- This bearing carries the weight of a hand-turned pipette carousel at its lower end and centres it there.
- Datum: the flat shoulder of the fixed ABS column, 33.5 mm across.
- Column above the shoulder: 25.6 mm across with a 0.5 mm root radius, narrowing 1° a side for 13 mm.
- Rotor sleeve, also ABS: its end face sits 1 mm above the datum. Twelve crush ribs in its bore start 2 mm up, 28.0 mm across inside, and narrow 0.5° a side for 30 mm.
- Load: 15.5 N down (13.5 N of pipettes and 2 N of carousel) and about 3 N sideways; slow turns by hand, dry.
- Drag: under 70 N mm, but enough to stop the rotor where it is left.
- Washed with detergent; ethanol and dilute bleach may reach its edge.
- Quantity: 20,000 a year.

ABS running on ABS would wear and squeak, so a separate bush in acetal goes between them. It runs dry and is moulded to size, with the gate on the flange's rim, away from the running faces.

The 1 mm flange fills the gap under the sleeve. At 33 mm across it stays just inside the shoulder's edge. The ring of contact has a mean radius of 15 mm, so with a friction coefficient of 0.25 the drag is 15.5 × 0.25 × 15 = 58 N mm. That is under the limit and enough to stop the rotor.

The barrel is 28.2 mm across, 0.2 mm tight in the crush ribs, and tapers with them. Pressing in closes the bore by about half of that, so I make it 25.95 mm, which leaves about 0.25 mm of play. It narrows 1° a side, like the column. A 0.5 mm chamfer clears the column's root radius. Bleach attacks acetal, so it must be rinsed off.

CAD program (FreeCAD, mm):

```python
"""Thrust bush. Pressed into the rotor's sleeve: its flange runs on the column's shoulder, its bore on the land"""

from math import radians, tan

import FreeCAD as App
import Part
from FreeCAD import Vector

DRAFT = 0.5  # the barrel, like the crush ribs that grip it
SEAT_DRAFT = 1
EASE = 0.5  # broken edges
RUN_PLAY = 0.25  # on the diameter
CRUSH = 0.2
LAND_D = 25.6
THRUST_D, THRUST_FLANGE_D, THRUST_T, THRUST_H = 28.2, 33, 1, 11
THRUST_BORE = LAND_D + RUN_PLAY + CRUSH / 2  # pressing in closes it by half the crush


def lean(height, angle=DRAFT):
    """How far a drafted face moves over a height."""
    return height * tan(radians(angle))


def toward(start, end, distance):
    """The point at a distance from start on the line to end."""
    return start + (end - start).normalize() * distance


bore_bottom = Vector(THRUST_BORE / 2, 0, 0)
bore_top = Vector(THRUST_BORE / 2 - lean(THRUST_H, SEAT_DRAFT), 0, THRUST_H)
flange_bottom = Vector(THRUST_FLANGE_D / 2, 0, 0)
flange_top = Vector(THRUST_FLANGE_D / 2, 0, THRUST_T)
wall_bottom = Vector(THRUST_D / 2, 0, THRUST_T)
wall_top = Vector(THRUST_D / 2 - lean(THRUST_H - THRUST_T), 0, THRUST_H)

# the bore's mouth and the wall's top edge are chamfered in the section
section = Part.Face(Part.makePolygon([
    toward(bore_bottom, flange_bottom, EASE),
    flange_bottom,
    flange_top,
    wall_bottom,
    toward(wall_top, wall_bottom, EASE),
    toward(wall_top, bore_top, EASE),
    bore_top,
    toward(bore_bottom, bore_top, EASE),
    toward(bore_bottom, flange_bottom, EASE),
]))
bush = section.revolve(Vector(0, 0, 0), Vector(0, 0, 1), 360)

# fillet between the flange and the wall
root = [e for e in bush.Edges
        if isinstance(e.Curve, Part.Circle)
        and abs(e.Curve.Center.z - THRUST_T) < 1e-4
        and abs(e.Curve.Radius - THRUST_D / 2) < 1e-4]
bush = bush.makeFillet(EASE, root)

result = bush
Part.show(result)
```
